- Watertight tray behind the touch panel of a pool robot. Datum: centre of the lens's underside, z up.
- The polycarbonate lens closes it. The lens has a groove 1 mm deep, 172.3 x 21.3 mm outside and 168.5 x 17.5 mm inside.
- It holds a circuit board of 166 x 16 mm, underside at z −4.5, with screw holes at x −77, 13 and 77 on the centre line.
- Four touch keys at x −60, −40, −20 and 0 press foam pads up against the lens, and so push the board down.
- A 4.5 mm lead leaves downward at x 50, through a rubber seal 9.5 mm across and 7 mm long.
- The tray hangs through a slot of 172.8 x 22.9 mm in the shell.
- Under water to 3 m: 30 kPa from outside.
- 30,000 needed a year.

The joint to the lens must stay tight for years, so I use the lens's own material, polycarbonate. Both then expand alike and take the same adhesive. The injection-moulded tray has a 1.6 mm wall whose rim enters the groove with 0.15 mm for adhesive on each side.

It is 16 mm deep. The floor is 1.8 mm thick and spans about 18 mm. At 30 kPa that gives roughly 0.5 x 0.03 x (18 / 1.8)² = 1.5 MPa, so it needs no ribs against pressure.

Three 6 mm bosses carry the board. Between the first two lie 90 mm of board with all the keys on it, so a thin cross rib at x −30 props it against the foam.

The lead's seal sits in a spout under the floor. Its bore is 9 mm at the mouth, which squeezes the 9.5 mm seal on the lead.

The part in build123d (millimetres):

```python
"""Panel housing."""

import math
from build123d import *

def tan(degrees):
    return math.tan(math.radians(degrees))


WALL = 2.5
DRAFT = 0.6
AXLE_Z = 89
X = Vector(1, 0, 0)
Z = Vector(0, 0, 1)
DECK_R = 77
DECK_Z = AXLE_Z + DECK_R
LEDGE_Z = DECK_Z - WALL
SMALL = (2.9, 2.3, 3.3, 6)
PANEL_AT = (0, -151, 159)
PANEL_HOLES = [(-77, 0), (13, 0), (77, 0)]
TRAY, TRAY_T, TRAY_TONGUE, TRAY_SPOUT = (172, 21, 16), 1.6, 1, 50
LAMP_PITCH = 20
KEYS_X = [k * LAMP_PITCH for k in range(-3, 1)]


def pin(at, way, d, length, draft=DRAFT):
    """A round hole or peg, d across where it starts, that narrows on its way."""
    plane = Plane(at, z_dir=way)
    return Solid.make_cone(d / 2, d / 2 - length * tan(draft), length, plane) if draft else Solid.make_cylinder(d / 2, length, plane)


def boss(top, way, d, length):
    """A boss, d across at its top, that widens on its way to the wall."""
    return pin(top, way, d, length, -DRAFT)


def slab(at, way, w, h, length, r=0.0, draft=DRAFT, across=X):
    """A rib, pad or pocket of w by h where it starts, that narrows on its way, or widens with a negative draft."""
    if draft < 0:
        more = length * tan(-draft)
        return slab(Vector(at) + way * length, -way, w + 2 * more, h + 2 * more, length, r and r + more, -draft, across)
    with BuildPart() as pad:
        with BuildSketch():
            RectangleRounded(w, h, r) if r else Rectangle(w, h)
        extrude(amount=length, taper=draft)
    return pad.part.solid().moved(Plane(at, x_dir=across, z_dir=way).location)


w, l, deep = TRAY
board = PANEL_AT[2] - LEDGE_Z
with BuildPart() as tray:
    add(slab((0, 0, TRAY_TONGUE), -Z, w, l, deep + TRAY_TONGUE, 3))
    add(slab((0, 0, TRAY_TONGUE), -Z, w - 2 * TRAY_T, l - 2 * TRAY_T, deep + TRAY_TONGUE - 1.8, 1.4), mode=Mode.SUBTRACT)
    add(slab((sum(KEYS_X) / len(KEYS_X), 0, board), -Z, 1.3, l - TRAY_T, deep + board - 1, draft=-DRAFT))  # props the board under the keys
    add([boss((x, y, board), -Z, SMALL[3], deep + board - 1) for x, y in PANEL_HOLES])
    add([pin((x, y, board), -Z, SMALL[1], deep + board - 1.5, 0.5) for x, y in PANEL_HOLES], mode=Mode.SUBTRACT)
    add(boss((TRAY_SPOUT, 0, -deep - 7), Z, 13, 7.5))  # spout for the cable's seal
    add([pin((TRAY_SPOUT, 0, -deep - 7), Z, 9, 7), pin((TRAY_SPOUT, 0, -deep), Z, 5.4, 2, 0)], mode=Mode.SUBTRACT)

result = tray.part
```
